Under each end of a support frame's cross tie, a machine foot with an M20 stud has to screw into something stronger than the tie's 4 mm wall; that is this part's job. The tie is a 100 mm square steel tube whose underside is 60 mm above the floor, and it ends 55 mm outside the stud's axis. The foot's hexagon reaches 36 mm above the floor, and a lock nut sits inside the tie. One foot may carry 21 kN when a crash lifts the other. Make 600 a year, for a dry factory floor.

There are 24 mm between hexagon and tie. A pad of 20 mm uses most of that and leaves 4 mm for lowering the frame. It also gives the M20 stud a full diameter of thread, more than a standard nut.

The pad carries the force to the tie's side walls, about 92 mm apart. Taken as a bar between them, with the hole deducted, it sees 21,000 × 92 / 4 / (90 × 20² / 6) = 80 MPa, which suits plain S235.

It is 110 mm long, so it ends flush with the tie, and 90 mm wide, which leaves 5 mm on each side for the weld. The blank is laser-cut with 5 mm corners and tumbled. The thread is cut after welding, so heat and spatter can't spoil it.

The part in FreeCAD (millimetres):

```python
"""Foot pad. Its underside is z = 0, 40 mm above the floor; the stud's axis is x = y = 0."""

import FreeCAD as App
import Part
from FreeCAD import Vector

TIE = 100
PAD_L = 110
PAD_T = 20


def rounded(w, h, t, radius):
    """Plate on z = 0, centred on the z axis, with its upright edges rounded."""
    plate = Part.makeBox(w, h, t, Vector(-w / 2, -h / 2, 0))
    upright = [e for e in plate.Edges if e.BoundBox.ZLength > t / 2]
    return plate.makeFillet(radius, upright)


pad = rounded(PAD_L, TIE - 10, PAD_T, 5)
pad = pad.cut(Part.makeCylinder(20 / 2, PAD_T))  # M20

result = pad
Part.show(result)
```
